Design the top cover of a robot whose mast rises through it. Heights are from the floor, radii from the mast's axis, front at −y.

- The mast is 180 mm across over its glide pads. When stowed, the head above it flares from 90 mm radius at 1,117 mm to 200 mm at 1,203 mm, and must not touch.
- Four posts at 102 mm radius, on the diagonals, end at 1,102 mm with M4 threads.
- The body's shells have a radius of 222 mm and end at 1,123.5 mm.
- A console stands out in front to y = −262, with flanks at 22°, 230 mm apart at y = −187, and a front of 400 mm radius. Its top edge is at 1,020.5 mm in front and rises along the flanks to the shells. The deck covers it from above.
- An emergency stop in a round cup 49.9 mm across sits over the console, 1,079 mm high, easy to see and hit from the front.
- Wiped daily, with some peroxide drips. A drained pan inside the robot takes what runs down the mast. 300 a year.

One vacuum-formed ABS piece with a 3 mm wall covers body and console, so no seam between the two faces upward, where drips could enter. It is routed from below, drilled in a jig and painted.

The top is at 1,140 mm. A flat deck at that height would meet the stowed head inside a radius of about 119 mm, so the middle sinks into a dish with its floor at 1,105 mm. That floor lies on the four posts and is held by M4 screws. Its 186 mm opening leaves 3 mm round the mast's pads; drips that gather in the dish wet the felt wiper glued under its floor, and run on past the felt's edge, 1.3 mm off the mast, into the pan.

In front a tongue slopes down at 63° to cover the console. It turns the stop button toward a person standing there, and a 50 mm hole takes the cup. The sides have 1.2° of draft and the outer edge an 11 mm radius, so the piece leaves its tool and is easy to wipe.

The part in CadQuery (millimetres):

```python
"""Deck."""

import math
import cadquery as cq

CLEAR = {3: 3.4, 4: 4.5, 5: 5.5, 6: 6.6, 8: 9.0}  # ISO 273 medium
WALL = 3
BODY_R = 222
RIM_Z, DECK_Z, DECK_EDGE = 1124, 1140, 11
DECK_DRAFT = 1.2
DISH_LINE = [(0, 1105), (113, 1105, 8), (141, DECK_Z, 20), (170, DECK_Z)]
DISH_HOLE_R, DISH_SCREWS = 93, 102
NOSE_Y = -262
NOSE_Z = 1021
NOSE_ARC = 400
NOSE_ROOT = -187
NOSE_HALF = 115
NOSE_DRAFT = 22
NOSE_CORNER = 20
TONGUE_SLOPE, TONGUE_LIP, TONGUE_ROLL = 63, 1032, 40
TONGUE_TRIM = (-183, -237)  # y where the deck's edge leaves the rim, and where it meets the lower edge
STOP_Z = 1079
STOP_CUP_D = 50


def sin(angle):
    return math.sin(math.radians(angle))


def cos(angle):
    return math.cos(math.radians(angle))


def tan(angle):
    return math.tan(math.radians(angle))


def outline(points):
    """A polygon; a third number rounds that corner."""
    corners = [p[:2] for p in points]
    shape = cq.Sketch().polygon([*corners, corners[0]]).reset()
    for p in points:
        if len(p) > 2 and p[2] > 0:
            corner = cq.selectors.NearestToPointSelector((p[0], p[1], 0))
            shape = shape.vertices(corner).fillet(p[2]).reset()
    return shape


def beside(points, gap):
    """The line that runs gap to the left of a rounded polyline."""
    ways = [(cq.Vector(*b[:2]) - cq.Vector(*a[:2])).normalized() for a, b in zip(points, points[1:])]
    line = []
    for p, a, b in zip(points, [ways[0], *ways], [*ways, ways[-1]]):
        shift = cq.Vector(-a.y - b.y, a.x + b.x) * (gap / (1 + a.dot(b)))
        radius = p[2] - math.copysign(1, a.cross(b).z) * gap if len(p) > 2 else 0
        line.append((p[0] + shift.x, p[1] + shift.y, radius))
    return line


def turned(points):
    """A solid of revolution about z from (radius, z) corners."""
    return cq.Workplane("XZ").placeSketch(outline(points)).revolve(360, (0, 0, 0), (0, 1, 0))


def filled(line):
    """The solid between a (radius, z) line and the axis."""
    return turned([(0, line[0][1]), *line, (0, line[-1][1])])


def under_deck():
    """All that lies under the deck's trimmed edge."""
    section = outline([(300, RIM_Z), (TONGUE_TRIM[0], RIM_Z, 12), (TONGUE_TRIM[1], NOSE_Z, 26), (-300, NOSE_Z), (-300, 400), (300, 400)])
    return cq.Workplane("YZ", origin=(-300, 0, 0)).placeSketch(section).extrude(600)


def deck_edge(y):
    """The height of the deck's edge along the sides of the nose."""
    return NOSE_Z + (RIM_Z - NOSE_Z) * (y - TONGUE_TRIM[1]) / (TONGUE_TRIM[0] - TONGUE_TRIM[1])


def deck_plan(inset=0, low=NOSE_Z, draft=0):
    """The deck's edge from above: the body's circle and the console's nose; with draft, its sides carried down to low."""
    root, tip = NOSE_ROOT + 30, NOSE_Y - 10
    half = [NOSE_HALF + ((deck_edge(y) - low) * tan(draft) - inset) / cos(NOSE_DRAFT) + (y - NOSE_ROOT) * tan(NOSE_DRAFT) for y in (root, tip)]
    front, rim = ((z - low) * tan(draft) - inset for z in (NOSE_Z, RIM_Z))
    return (
        cq.Sketch()
        .polygon([(-half[0], root), (-half[1], tip), (half[1], tip), (half[0], root), (-half[0], root)])
        .reset()
        .push([(0, NOSE_Y + NOSE_ARC)])
        .circle(NOSE_ARC + front, mode="i")
        .reset()
        .vertices("<Y")
        .fillet(NOSE_CORNER + front)
        .reset()
        .circle(BODY_R + rim)
        .reset()
        .clean()
        .vertices(cq.selectors.BoxSelector((-300, NOSE_ROOT - 8, -1), (300, NOSE_ROOT + 8, 1)))
        .fillet(12 - rim)
        .reset()
    )


def deck_solid(inset=0):
    """The deck, its dish and the tongue that slopes down over the console."""
    roll = NOSE_ARC - (DECK_Z - TONGUE_LIP) / tan(TONGUE_SLOPE)
    crown = filled(beside([(NOSE_ARC + 60 / tan(TONGUE_SLOPE), TONGUE_LIP - 60), (roll, DECK_Z, TONGUE_ROLL), (100, DECK_Z)], inset))
    dish_line = beside(DISH_LINE, -inset)
    dish = turned([*dish_line, (dish_line[-1][0], DECK_Z + 5), (0, DECK_Z + 5)])
    plan = deck_plan(inset, NOSE_Z - 20, DECK_DRAFT)
    deck = (
        cq.Workplane("XY", origin=(0, 0, NOSE_Z - 20))
        .placeSketch(plan)
        .extrude(150, taper=DECK_DRAFT)
        .intersect(crown.rotate((0, 0, 0), (0, 0, 1), 90).translate((0, NOSE_Y + NOSE_ARC, 0)))
    )
    tops = [f for f in deck.faces().vals() if f.normalAt().z > 0.1]
    shared = [e for f in tops for e in f.Edges()]
    border = [e for e in shared if sum(e.isSame(other) for other in shared) == 1]
    return deck.newObject(border).fillet(DECK_EDGE - inset).cut(dish)


def stop_place():
    """The tongue's face at the stop button."""
    return cq.Plane(
        origin=(0, NOSE_Y + (STOP_Z - TONGUE_LIP) / tan(TONGUE_SLOPE), STOP_Z),
        xDir=(1, 0, 0),
        normal=(0, -sin(TONGUE_SLOPE), cos(TONGUE_SLOPE)),
    )


def dish_room():
    return filled([(DISH_LINE[-1][0], DISH_LINE[0][1] - 10), (DISH_LINE[-1][0], DECK_Z)])


skin, room, below = deck_solid(), deck_solid(WALL), under_deck().cut(dish_room())

dish_hole = cq.Workplane("XY", origin=(0, 0, DECK_Z)).circle(DISH_HOLE_R).extrude(-60)
dish_screws = (
    cq.Workplane("XY", origin=(0, 0, DISH_LINE[0][1] + 1))
    .polarArray(DISH_SCREWS, 45, 360, 4)
    .circle(CLEAR[4] / 2)
    .extrude(-6)
)
stop_hole = cq.Workplane(stop_place()).workplane(offset=1).circle(STOP_CUP_D / 2).extrude(-8)

result = skin.cut(room).cut(below).cut(dish_hole).cut(dish_screws).cut(stop_hole)
```
